When a hobbing spindle slides into its machine head, this stationary part fills the bore behind the bearings and passes the front cover's clamping force to the head's rear shoulder, in 150 spindles a year. The head's bore is 140 H6; measured from the last bearing's outer ring (140 mm outside, 123 mm bore), the shoulder stands at 234 mm and has a 126 mm opening. A 106 mm tube turns inside at up to 3,000 rpm, and a nut with a 111 mm face turns at 235 mm; until it is installed, the part hangs loose on that tube and must neither fall off nor catch on entering, and boring bars reach about 230 mm.

The length is given, 234 mm, and it leaves 1 mm to the turning nut. What matters is parallel ends, so that the outer rings are clamped square. I turn it from C45 tube, stress relieve it, and grind the outside and both ends. The bore is turned from both sides because one bar can't reach through.

The outside is 139.9 mm: the head's bore centres it, yet it slides in by hand. The bore is 106.8 mm. That clears the tube by 0.4 mm a side and is smaller than the nut's face, so the sleeve stays on the spindle in transit.

Hanging loose, it can sit 0.4 mm off centre. The end that enters first therefore has a lead-in of about 15 degrees, 0.6 mm deep, running into the end chamfer.

CAD program (build123d, mm):

```python
"""Sleeve."""

from build123d import *

BEARING_D = 140
INNER_RING_D = 106
SLEEVE_D, SLEEVE_L, SLEEVE_CHAMFER = BEARING_D - 0.1, 234, 2  # the head's bore centres the sleeve
SLEEVE_BORE = INNER_RING_D + 0.8
LEAD_IN, LEAD_IN_L = 0.6, 2.2  # 15 degrees
EDGE = 0.5


def ring(outside, bore, height):
    """A plain ring with all four edges broken."""
    with BuildPart() as part:
        with BuildSketch(Plane.XZ) as section:
            with Locations((bore / 2, 0)):
                Rectangle((outside - bore) / 2, height, align=Align.MIN)
            chamfer(section.vertices(), EDGE)
        revolve()
    return part.part


def sleeve_rim():
    """(radius, height) of the end that enters the housing first: a chamfer that runs out in a lead-in."""
    rim, knee = SLEEVE_D / 2, SLEEVE_L - SLEEVE_CHAMFER + LEAD_IN
    return [(rim - SLEEVE_CHAMFER, SLEEVE_L), (rim - LEAD_IN, knee), (rim, knee - LEAD_IN_L)]


with BuildPart() as sleeve:
    add(ring(SLEEVE_D, SLEEVE_BORE, SLEEVE_L))
    with BuildSketch(Plane.XZ):
        Polygon(*sleeve_rim(), (SLEEVE_D / 2, SLEEVE_L), align=None)
    revolve(mode=Mode.SUBTRACT)

result = sleeve.part
```
